- Clamps the top of a wire guard to a bracket, so that the guard comes off only with a screwdriver.
- Datum: the screw's axis, and the outer side of the guard's wires.
- Wires: two uprights of 1.8 mm, axes 5.3 to the left and right.
- Bracket behind the wires: a pad 14 wide, 9 high and 1.52 thick, with an M3 thread in a collar drawn 1.3 mm out of its back. The clip must not turn on the screw.
- Screw: M3 × 8 with a 5.6 mm head, tightened to 0.2 N m, which is a pull of about 330 N. It needs about 2.8 mm of thread in the bracket.
- Above: a housing edge, 9 mm over the axis.
- Dry room; the clip is touched when the guard is cleaned.
- 400,000 a year, four per insect killer.

The clip is a short beam: the screw pulls in the middle and two wires push back. It is stamped from DC01 steel in a progressive die, tumbled so that no sharp edge is left, and zinc plated.

It measures 20 × 9 mm, which clears the housing edge by 4.5 mm. The thickness, 1.9 mm, follows from the screw. Half the pull, 165 N, acts about 3.8 mm from the bearing centre of the half head: 630 N mm. At the 3.4 mm hole 5.6 mm of width is left, which carries 140 × 5.6 × 1.9²/4 = 707 N mm at the steel's lowest yield. Sheet of 1.5 mm would carry only 440 and fold.

Both ends turn in as lips, 6 mm high overall. They pass outside the wires and the pad's edges with 1.1 mm to spare at the pad, so the clip can turn by about 10° at most, until they meet the wires. Even then it clears the housing edge by 2.8 mm. But the brief allows no turning, so the clip as drawn misses it and must become 18.2 mm long instead of 20: the inside radii then begin right at the wires' axes, 5.3 mm out, and hold the clip straight, with 0.2 mm to spare at the pad. The inside radius equals the thickness.

The model, in CadQuery:

```python
"""Guard clip. Its outer face on z = 0, the lips turned up."""

import cadquery as cq

CLIP = (20, 9)
CLIP_T = 1.9
CLIP_LIP = 6
CLIP_HOLE = 3.4

(length, wide), t = CLIP, CLIP_T

clip = (
    cq.Workplane("YZ")
    .polyline([(length / 2, 0), (length / 2, CLIP_LIP), (length / 2 - t, CLIP_LIP), (length / 2 - t, t),
               (t - length / 2, t), (t - length / 2, CLIP_LIP), (-length / 2, CLIP_LIP), (-length / 2, 0)])
    .close()
    .extrude(wide / 2, both=True)
)
clip = clip.edges("|X").edges(">>Z[1]").fillet(t)
clip = clip.edges("|X and <Z").fillet(2 * t)
clip = clip.faces("<Z").workplane(origin=(0, 0, 0)).hole(CLIP_HOLE)

result = clip
```
